Part of a throttle's angle sensor: the fixed board on which two sliding brushes run. Positions are in mm from the shaft's axis, angles anticlockwise, seen from the brushes' side.

- Brushes: at 128° and 308° at rest; they turn +7° to shut and -78° to open. Each has three fingers 0.45 wide at radii 7.8, 8.5 and 9.2, and three at 11.8, 12.5 and 13.2. It joins the two circles electrically.
- Outputs: two separate signals from a 5 V supply, inside 0.4 to 4.6 V at both stops; 2 kohm a track.
- Lid: two 2.5 mm plastic studs, at (0, 0) and (-34, 20), to be headed over.
- Four terminals, 1.5 x 0.76, at x -59.7, -55.7, -51.7 and -47.7, y 15.2.
- Room on the way to the terminals: the lid has a gear-pin boss 8.4 mm across at (-28.3, 6.5), and its wall comes down to y 19.8 at x -52.5.
- Up to 140 °C; ten years of small movements.
- 200,000 a year.

Each brush gets two concentric arcs of printed carbon: a resistive track at radius 12.5 and a collector at 8.5. Fingers that run only on carbon meet no copper edge. The arcs are 2.6 mm wide, which leaves 0.37 mm beyond the outer fingers on each side.

The resistive arc covers the 85 degrees of travel and 12 more at each end. A signal therefore spans 12/109 x 5 = 0.55 V to 4.45 V. The collector needs only 4 degrees of overrun.

The laminate is FR4, 1 mm thick, of a grade with its glass transition at 170 °C, since the ordinary one softens at 130 to 140 °C; the carbon is screen-printed 0.015 mm thick and cured. A round end of 17 mm radius carries the tracks, and an arm reaches out to the terminals.

One 2.6 mm stud hole lies on the shaft's own axis, so the tracks are centred directly; the second sets the angle. Terminal holes are 1.9 mm, for blades 1.7 mm across the corners.

Carbon alone reaches no terminal and would give no signal, so copper 0.018 mm thick, on the brushes' side, joins the two. Each terminal hole has a 3 mm solder land, and the conductors are 0.3 mm wide and 0.35 mm or more apart. From x -59.7 on, the terminals are ground, 5 V, signal 1 and signal 2. Ground runs round the rim to the right-hand end of each resistive track; 5 V passes on both sides of the signals to the left-hand ends. Nothing crosses, so one layer of copper is enough.

Each collector has a signal terminal of its own. As the throttle opens, signal 1, from the brush at 308°, rises from 0.55 to 4.45 V, and signal 2, from the one at 128°, falls from 4.45 to 0.55 V. Under the carbon, the copper reaches only the arcs' round ends, where no finger runs. Solder resist, which isn't drawn, covers the conductors between the lands and the carbon.

The part in CadQuery (millimetres):

```python
"""Track board. The shaft's axis is at (0, 29), and the carbon is on top, towards the brushes."""

import cadquery as cq
from math import acos, atan2, cos, degrees, hypot, radians, sin

SHAFT_Z = 29
SHUT, REST, OPEN = 5, 12, 90  # the throttle plate's angle at its shut stop, at rest and wide open
SHROUD = (-57.7, 63.4)
BLADE_PITCH = 4
SENSOR_END = (44.2, 57)
BOARD_T, TRACK_RS, PIN_HOLE = 1, (8.5, 12.5), 1.9
CARBON_W = 2.6
CARBON_T = 0.015
COPPER_T, COPPER_W, LAND_D = 0.018, 0.3, 3
RIM_R = 15.4  # where conductors run round outside the tracks
TRACK_MARGINS = (4, 12)
WIPER_ANGLES = (128, 308)
BOARD_PEG = (2.5, 4, 0.7)
PEG_PLAY = 0.1
BOARD_PEGS = ((0, SHAFT_Z), (-34, 49))


def polar(r, angle, about=(0, 0)):
    return about[0] + r * cos(radians(angle)), about[1] + r * sin(radians(angle))


SHAFT = (0, SHAFT_Z)
BLADE_XS = [SHROUD[0] + (k - 2.5) * BLADE_PITCH for k in range(6)]  # motor -, motor +, ground, 5 V, signals 1 and 2
BOARD = [(*SHAFT, 17), (-34, 49, 4), (-49, 57, -9.5), (-60, 44.2, 3.2), (-21, 37, -4)]


def belt(circles):
    """The outline of a belt laid anticlockwise round circles (x, y, r); it is hollow where r is negative."""
    runs = []
    for (ax, ay, p), (bx, by, q) in zip(circles, circles[1:] + circles[:1]):
        dx, dy = bx - ax, by - ay
        out = degrees(atan2(dy, dx) - acos((p - q) / hypot(dx, dy)))
        runs.append((polar(p, out, (ax, ay)), polar(q, out, (bx, by))))
    outline = cq.Workplane("XY").moveTo(*runs[0][0])
    for (_, end), (following, _) in zip(runs, runs[1:] + runs[:1]):
        outline = outline.lineTo(*end).tangentArcPoint(following, relative=False)
    return outline.close()


def track_arcs(angle):
    """The collector and the resistive track of the wiper at that angle, each by its radius and three angles from the shut end."""
    return [(r, [angle + REST - plate for plate in (SHUT - margin, (SHUT + OPEN) / 2, OPEN + margin)])
            for r, margin in zip(TRACK_RS, TRACK_MARGINS)]


def crossing(angle):
    """The end of a conductor that comes in from the rim, across the round end of a resistive track."""
    return [polar(RIM_R, angle, SHAFT), polar(11.5, angle, SHAFT)]


def conductor(path):
    """The outline of a strip of copper along the path, mitred at its corners."""
    ways = [atan2(by - ay, bx - ax) for (ax, ay), (bx, by) in zip(path, path[1:])]
    left, right = [], []
    for at, a, b in zip(path, ways[:1] + ways, ways + ways[-1:]):
        reach, square = COPPER_W / 2 / cos((b - a) / 2), degrees((a + b) / 2) + 90
        left.append(polar(reach, square, at))
        right.append(polar(-reach, square, at))
    return left + right[::-1]


board = belt(BOARD).extrude(BOARD_T)  # FR4 with its glass transition at 170 degrees C

# the printed carbon, on which alone the wipers run
carbon = cq.Workplane("XY", origin=(0, 0, BOARD_T))
for angle in WIPER_ANGLES:
    for r, angles in track_arcs(angle):
        outer = [polar(r + CARBON_W / 2, a, SHAFT) for a in angles]
        inner = [polar(r - CARBON_W / 2, a, SHAFT) for a in angles]
        carbon = (
            carbon.moveTo(*outer[0])
            .threePointArc(outer[1], outer[2])
            .tangentArcPoint(inner[2], relative=False)
            .threePointArc(inner[1], inner[0])
            .tangentArcPoint(outer[0], relative=False)
            .close()
        )
carbon = carbon.extrude(CARBON_T)

# the copper; the carbon is printed after it and laps over its ends, which isn't drawn
pins = [(x, SENSOR_END[0]) for x in BLADE_XS[2:]]
ground, supply, signal_1, signal_2 = pins
# the angles at which the copper ends, just outside the arcs' own ends: towards shut, towards open
(collector_1, track_1), (collector_2, track_2) = [
    [(angles[0] + 0.8, angles[2] - 0.8) for _, angles in track_arcs(angle)] for angle in WIPER_ANGLES
]
conductors = [
    [ground, (ground[0], 46.85), (-46, 46.85),
     *[polar(RIM_R, a, SHAFT) for a in (95, 80, 66, 52, track_1[1], 23, 9, -5, -19)], *crossing(track_2[0])],
    crossing(track_1[1]),  # branches off the ground
    [*crossing(track_2[1])[::-1], (-16.45, 29), (-16.45, 41.55), (supply[0], 41.55),
     (supply[0], 46.2), (-46, 46.2), (-14, 43.8), *crossing(track_1[0])],
    [signal_1, (signal_1[0], 42.2), (-15.8, 42.2), (-15.8, 31),
     polar(8.7, collector_2[1] - 15, SHAFT), polar(TRACK_RS[0], collector_2[1], SHAFT)],
    [signal_2, (-44, 42.85), (-15.15, 42.85), (-15.15, 34.5),
     polar(8.7, collector_1[0] + 15, SHAFT), polar(TRACK_RS[0], collector_1[0], SHAFT)],
]
copper = cq.Workplane("XY", origin=(0, 0, BOARD_T)).pushPoints(pins).circle(LAND_D / 2).extrude(COPPER_T)
for path in conductors:
    copper = copper.union(cq.Workplane("XY", origin=(0, 0, BOARD_T)).polyline(conductor(path)).close().extrude(COPPER_T))

result = (
    board.union(carbon)
    .union(copper)
    .copyWorkplane(cq.Workplane("XY", origin=(0, 0, BOARD_T + COPPER_T)))
    .pushPoints(list(BOARD_PEGS))
    .hole(BOARD_PEG[0] + PEG_PLAY)
    .pushPoints(pins)
    .hole(PIN_HOLE)
)
```
